On top of a plastic valve lever, this cover hides the lever's screw and the trigger's pivot from above, keeps most rain out, and must come off for service. Taking the stem axis and the lever's lower edge as zero, it lies in a seat with a round end of radius 28.2, 22 mm wide and sunk 1.2 mm into the lever's top, which runs at z = 24.5 + 0.123 x, and stops short of the trigger at x = 62.4, whose section it should carry on: 21.2 mm wide at the seat's edge, sides leaning 10°, crown radius 32, top at z = 30.7 + 0.149 x. The lever offers two openings at x = -21, y = ±5.5, with a rib to catch under at z = 8, and a boss at x = 45.5 with a 7.2 mm recess 1.5 mm deep, its floor at z = 14, through which a 3.5 mm tapping screw comes from below. It carries no load; 20,000 a year.

With no load to carry, a thin moulded shell is enough; PA6-GF30 matches the lever. The wall is 2.3 mm.

From the trigger the cover keeps the same section up to x = 20. Then it falls and flattens, and ends flush with the lever's dome at a round nose of radius 28.

One screw at the rear cannot hold the nose down, so two hooks under it snap below the rib. They are 1.3 mm thick, 4 mm wide and about 13 mm long from the cover's underside to the catch, and catch by about 0.8 mm. Going in bends them by 1.5 x 1.3 x 0.85 / 12.9² = 1.0% strain.

The screw bites a 2.9 mm hole in a long boss. The boss's end sits 1.5 mm deep in the lever's recess, which stops the cover from sliding off its hooks. With the screw out, the rear end lifts and the hooks swing free.

The model, in CadQuery:

```python
"""Cover."""

from math import radians, tan
import cadquery as cq

DRAFT = 1
FINE_DRAFT = 0.6
DOME_R = 40
RISE = 7
LEDGE_Z = 24.5
STRIP_W, STRIP_LEAN, STRIP_RISE, STRIP_Z, CROWN_R, STRIP_EDGE = 21.2, 10, 8.5, 30.7, 32, 3.2
JOINT_X = 62
KNEE_X, NOSE_R, NOSE_CROWN, NOSE_EDGE = 20, 28, 80, 1  # from the knee the cover falls and flattens, to end flush at the dome's rim
SNAP_X, SNAP_Y, SNAP_Z, SNAP_T, SNAP_W, BARB, SNAP_PLAY = -21, 5.5, 8, 1.3, 4, 1, 0.15  # two hooks hold the cover's nose down
SHELL = 2.3
COVER_SUNK = 1.2
BOSS_X = 45.5
BOSS_Z = 14


def slope(angle):
    return tan(radians(angle))


def ledge(x, below=0):
    """A point (x, z) on the arm's upper edge, or so far below it."""
    return x, LEDGE_Z + x * slope(RISE) - below


def turned(*points):
    """A solid of revolution about z, from (r, z) points."""
    return cq.Workplane("XZ").polyline(points).close().revolve(360, (0, 0, 0), (0, 1, 0))


def peg(d, z0, z1, draft=DRAFT):
    """A round peg or core pin that is d across at z0 and narrows toward z1."""
    return turned((0, z0), (d / 2, z0), (d / 2 - abs(z1 - z0) * slope(draft), z1), (0, z1))


def above(points, z=100):
    """All that lies between a side view of (x, z) points and the height z."""
    outline = [*points, (points[-1][0], z), (points[0][0], z)]
    return cq.Workplane("XZ").polyline(outline).close().extrude(100, both=True)


def cover_skin(inset=0):
    """The trigger's section carried on toward the dome, where it sinks into the top; or the room inside it."""
    drop = STRIP_Z - NOSE_R * slope(STRIP_RISE) - ledge(-NOSE_R)[1]
    sections = []
    for x in range(-NOSE_R - 2, JOINT_X + 10, 10):
        fall = max(KNEE_X - x, 0) / (KNEE_X + NOSE_R)
        top = STRIP_Z + x * slope(STRIP_RISE) - drop * fall**3 - inset
        crown = CROWN_R + (NOSE_CROWN - CROWN_R) * fall**2 - inset
        section = (
            cq.Sketch()
            .push([(0, ledge(x, 8)[1] + 10)])
            .trapezoid(STRIP_W - 2 * inset + 16 * slope(STRIP_LEAN), 20, 90 - STRIP_LEAN)
            .reset()
            .push([(0, top - crown)])
            .circle(crown, mode="i")
            .reset()
            .vertices(">Y")
            .fillet(STRIP_EDGE - (inset or (STRIP_EDGE - NOSE_EDGE) * fall**2))
            .reset()
        )
        sections.append(section.moved(cq.Location(cq.Vector(0, 0, x))))
    return cq.Workplane("YZ").placeSketch(*sections).loft()


def between(x0, x1, below):
    """The room over the arm from x0 to x1, with drafted ends."""
    (_, z0), (_, z1) = ledge(x0, below), ledge(x1, below)
    return above([(x0 + 1.5, 100), (x0, z0), (x1, z1), (x1 - 1.5, 100)], 101)


root, catch = ledge(SNAP_X, COVER_SUNK)[1] + 1, SNAP_Z - SNAP_PLAY
side = [(0, catch), (-BARB, catch), (-BARB, catch - 0.6), (0.1, catch - 3), (SNAP_T - 0.3, catch - 3), (SNAP_T, root)]
hooks = (
    cq.Workplane(cq.Plane(origin=(0, 0, root), xDir=(1, 0, 0), normal=(0, 0, -1)))
    .pushPoints([(SNAP_X, SNAP_Y), (SNAP_X, -SNAP_Y)])
    .rect(4 * SNAP_T, SNAP_W)
    .extrude(root, taper=FINE_DRAFT)
    .intersect(above([(SNAP_X + x, z) for x, z in side]))
)

roof = STRIP_Z + BOSS_X * slope(STRIP_RISE) - 1.2
nose = peg(2 * NOSE_R, ledge(-NOSE_R, 2 * COVER_SUNK)[1], 45).union(between(0, 99, 2 * COVER_SUNK))
room = cover_skin(SHELL).intersect(between(SNAP_X + SNAP_T + 0.5, JOINT_X - SHELL, 2 * COVER_SUNK))
cover = (
    cover_skin()
    .intersect(between(-DOME_R, JOINT_X, COVER_SUNK))
    .intersect(nose)  # its nose follows the dome's rim
    .cut(room)
    .union(hooks)
    .union(peg(7.4, roof, BOSS_Z, FINE_DRAFT).translate((BOSS_X, 0, 0)))
    .cut(peg(2.9, BOSS_Z, roof - 2.5, 0.5).translate((BOSS_X, 0, 0)))
)

result = cover
```
